Design the rod that links a crank pin to a vertical shaft in a tube shaker. The centres are 52 mm apart, and the crank pin circles at a radius of 9.5 mm, so the rod swings about 10.5° to each side. At 2,100 rpm it is pulled and pushed with up to 650 N, 35 times a second.

Both ends take sealed needle bearings with thin pressed steel cups. At the crank the cup is 16 mm outside and 14 mm long, and there are 15 mm between the crank's collar and a circlip. At the shaft the cup is 12 mm outside and 10 mm long. It sits in a fork 10.4 mm wide, whose closed end is 13 mm above the pin's axis. Both bearings are centred on the same plane. The cups must never work loose. The rod's own weight adds to the shaking forces, so keep it light. It runs in a closed case at room temperature or a little above. Quantity: 300 a year.

The fork decides the thickness: 10 mm, with 0.2 mm free on each side. Only the crank end is thicker, with a boss of 14 mm that supports its longer bearing over the full length.

Pull and push are easy to carry. The weakest section is beside the small bore, with 3.5 mm of wall on each side: 650 N over 70 mm² is 9 MPa. The small end's radius is 9.5 mm, so it clears the fork's closed end by 3.5 mm. The shank is 12 mm wide and runs into both ends with 10 mm fillets, since the load reverses 35 times a second.

The press fit asks more of the metal. Both bores are 0.04 mm under the cups' size, which at the small end can stretch the wall by up to 0.04/12 x 72,000 = 240 MPa. That is too near the limit of ordinary 6061, so the rod is milled from 7075, which is hardly heavier. Each bore has a 0.6 mm lead-in for pressing.

The model, in CadQuery:

```python
"""Connecting rod."""

import cadquery as cq

ROD_C = 52
ROD_T = 10
BIG_END_T = 14
ROD_STEP = (BIG_END_T - ROD_T) / 2
BIG_END = 16
BIG_BOSS = 26
SMALL_END = 12
PRESS = 0.04
LEAD_IN = 0.6

rod = (
    cq.Workplane("XY")
    .circle(BIG_BOSS / 2)
    .extrude(ROD_T)
    .union(cq.Workplane("XY").center(ROD_C, 0).circle(SMALL_END / 2 + 3.5).extrude(ROD_T))
    .union(cq.Workplane("XY").box(ROD_C, 12, ROD_T, centered=(False, True, False)))
    .edges("|Z")
    .edges(cq.selectors.BoxSelector((1, -7, -1), (ROD_C - 1, 7, ROD_T + 1)))
    .fillet(10)
)
rod = rod.union(
    cq.Workplane("XY").workplane(offset=-ROD_STEP).circle(BIG_BOSS / 2).extrude(BIG_END_T)
)

# Holes
for d, x in ((BIG_END, 0), (SMALL_END, ROD_C)):
    rod = rod.cut(
        cq.Workplane("XY", origin=(x, 0, -ROD_STEP)).circle((d - PRESS) / 2).extrude(2 * BIG_END_T)
    )

# Lead-ins of holes
lead_in = LEAD_IN + PRESS / 2
rod = rod.faces("<Z").edges(cq.selectors.RadiusNthSelector(0)).chamfer(lead_in)
rod = rod.edges(cq.selectors.NearestToPointSelector((ROD_C, 0, 0))).chamfer(lead_in)

result = rod
```
